- Side member of a framed solar module, 2172 mm long. It holds the laminate's edge and carries the module on its rack.
- Positions run from the outer face, front face and ends.
- Laminate: 4.53 mm thick, edge 3 mm in, front 2.7 mm back, with 0.5 mm of silicone on each face.
- End rails meet it at 45° mitres. Ribbed corner keys, 10.08 x 22.17 mm, start 1.4 mm in and 9.78 mm back and reach 45.4 mm along. A rib's steep back stands 30.4 mm from each end.
- Rack: M8 flange bolts, 18 mm across, 23.5 mm in, 1400 or 400 mm apart about mid-length; or clamps for 35 mm depth. An M4 screw earths it.
- Wind lifts each rail with 3.4 kN, up to 0.5 kN of it at each end. Snow puts 15.3 kN on the module; two purlins take about 3.2 kN each directly.
- Rain, frost, 25 years; 1,000,000 a year.

One constant section has to grip glass, take keys and meet bolts, so I extrude it in 6061-T6 and anodise it for the weather.

- The groove is 5.53 mm high: laminate plus silicone. Its 11 mm lip laps the glass by 8 mm.
- The closed chamber, 10 mm wide, takes the keys. The inner wall is punched in 1.1 mm behind a key rib, which locks the corner.
- The 33 mm flange carries 9 x 14 mm slots. Their centres lie 9.7 mm from the inner wall, so the bolt's flange clears it. That offset also bends the wall, which is 2.4 mm thick against 1.4 mm outside.
- In wind, the moment at the 1400 mm bolts is 275 N·m. Over about 1,450 mm³ through the slots that is 190 MPa, against a yield of 240 MPa. Under snow I expect local yielding at the bolts, still to be tested.
- The 400 mm bolts alone don't hold the rail in this wind. It overhangs them by 886 mm, so the moment is 877 N·m and the stress about 600 MPa; 6061-T6 breaks at about 260 MPa. So the rail misses the need for a rack with 400 mm bolts only. To stay below yield it needs about 3,650 mm³, two and a half times this section, and no rail 35 mm deep and 33 mm wide reaches that with this laminate, these keys and these bolts. The lead engineer has to choose: either such a rack gets two more purlins, bolted to the 1400 mm slots, or the module gets a deeper frame and other clamps, or it keeps its depth and gets long rails with shelf and flange some 70 mm wide, for over twice the metal. So that nobody trusts the 400 mm slots alone, I have "ONLY WITH 1400 BOLTS" laser-marked beside each of them after anodising, on the flange's rear face.
- Drain holes of 6 mm, 65 mm from the ends, empty the chamber clear of the keys. Two 4.2 mm holes take earthing screws.

CAD program (CadQuery, mm):

```python
"""Long rail: x runs from mid-length, y inward from the outer face, z rearward from the front face."""

import cadquery as cq

HEIGHT = 2172
DEPTH = 35
LIP_W, EDGE_R = 11, 0.5
RAIL_WALL, LIP_T, SHELF_T, FLANGE_T, CHAMBER_W = 1.4, 2.2, 1.8, 2.8, 10
FLANGE_W, FLANGE_WALL = 33, 2.4
OVERFLOW_AT, OVERFLOW_W, OVERFLOW_DEEP = 8, 3, 0.5  # groove for spare sealant
SLOT_L, SLOT_W, SLOT_IN = 14, 9, 23.5  # for M8 flange bolts, DIN 6921
SLOT_SPANS = (400, 1400)
EARTH_D, EARTH_SPAN = 4.2, 200  # for an M4 earthing screw
DRAIN_D, DRAIN_FROM_END, DRAIN_IN = 6, 65, RAIL_WALL + CHAMBER_W / 2
KEY_LEG = 44
KEY_PLAY = 0.5
RIB_PITCH = 5
RIB_H = 1.1
RIB_LAND = 0.8
STAKE_AT, STAKE_W, STAKE_DEEP = RAIL_WALL + KEY_LEG - 3 * RIB_PITCH, 8, RIB_H  # down to the third rib's root
GLASS_T, FILM_T, BACK_T = 3.2, 0.5, 0.33
SEAL_T = 0.5
GLASS_Z = LIP_T + SEAL_T
CELL_Z = GLASS_Z + GLASS_T + FILM_T
REAR_Z = CELL_Z + FILM_T + BACK_T
SHELF_Z = REAR_Z + SEAL_T
CHAMBER_Z = SHELF_Z + SHELF_T
KEY_H = DEPTH - FLANGE_T - CHAMBER_Z - KEY_PLAY


def inner_wall(flanged):
    return FLANGE_WALL if flanged else RAIL_WALL


def rail_section(flanged):
    """Outline and chamber, as (inward from the outer face, rearward from the front)."""
    inner, floor = RAIL_WALL + CHAMBER_W + inner_wall(flanged), DEPTH - FLANGE_T
    rear = [(inner, floor), (FLANGE_W, floor), (FLANGE_W, DEPTH)] if flanged else [(inner, DEPTH)]
    outline = [(0, 0), (LIP_W, 0), (LIP_W, LIP_T), (OVERFLOW_AT + OVERFLOW_W / 2, LIP_T),
               (OVERFLOW_AT, LIP_T - OVERFLOW_DEEP), (OVERFLOW_AT - OVERFLOW_W / 2, LIP_T), (RAIL_WALL, LIP_T),
               (RAIL_WALL, SHELF_Z), (inner, SHELF_Z), *rear, (0, DEPTH)]
    return (
        cq.Sketch()
        .polygon([*outline, outline[0]])
        .push([(RAIL_WALL + CHAMBER_W / 2, (CHAMBER_Z + floor) / 2)])
        .rect(CHAMBER_W, floor - CHAMBER_Z, mode="s")
        .reset()
        .vertices()
        .fillet(EDGE_R)
    )


def stakes(length, face):
    """A wedge near each end, on the given face of the inner wall."""
    x, y = length / 2 - STAKE_AT, RAIL_WALL + CHAMBER_W + face
    return (
        cq.Workplane("XY", origin=(0, 0, CHAMBER_Z + KEY_H / 2 - STAKE_W / 2))
        .polyline([(x, y), (x, y - STAKE_DEEP), (x + RIB_PITCH - RIB_LAND, y)])
        .close()
        .extrude(STAKE_W)
        .mirror("YZ", union=True)
    )


def rail(length, staked, flanged):
    part = (
        cq.Workplane("YZ", origin=(-length / 2, 0, 0))
        .placeSketch(rail_section(flanged))
        .extrude(length)
    )
    # mitres; their tips are filed blunt after framing
    long_side, short_side = length / 2 + DEPTH, length / 2 - DEPTH
    mitred = (
        cq.Workplane("XY")
        .polyline([(-long_side, -DEPTH), (long_side, -DEPTH), (short_side, DEPTH), (-short_side, DEPTH)])
        .close()
        .extrude(DEPTH)
    )
    part = part.intersect(mitred)
    if staked:  # the inner wall is punched into each key, which locks the corner and bonds it for earthing
        part = part.union(stakes(length, 0)).cut(stakes(length, inner_wall(flanged)))
    drains = (
        cq.Workplane("XY", origin=(0, DRAIN_IN, DEPTH))
        .rarray(length - 2 * DRAIN_FROM_END, 1, 2, 1)
        .circle(DRAIN_D / 2)
        .extrude(-FLANGE_T)
    )
    return part.cut(drains)


staked = True

flange = cq.Workplane("XY", origin=(0, SLOT_IN, DEPTH))
# Laser-marked on the rear face, beside each 400 slot toward mid-length: ONLY WITH 1400 BOLTS
slots = (
    flange
    .pushPoints([(side * span / 2, 0) for span in SLOT_SPANS for side in (-1, 1)])
    .slot2D(SLOT_L, SLOT_W)
    .extrude(-FLANGE_T)
)
earths = (
    cq.Workplane("XY", origin=(0, SLOT_IN, DEPTH))
    .rarray(EARTH_SPAN, 1, 2, 1)
    .circle(EARTH_D / 2)
    .extrude(-FLANGE_T)
)

result = rail(HEIGHT, staked, flanged=True).cut(slots).cut(earths)
```
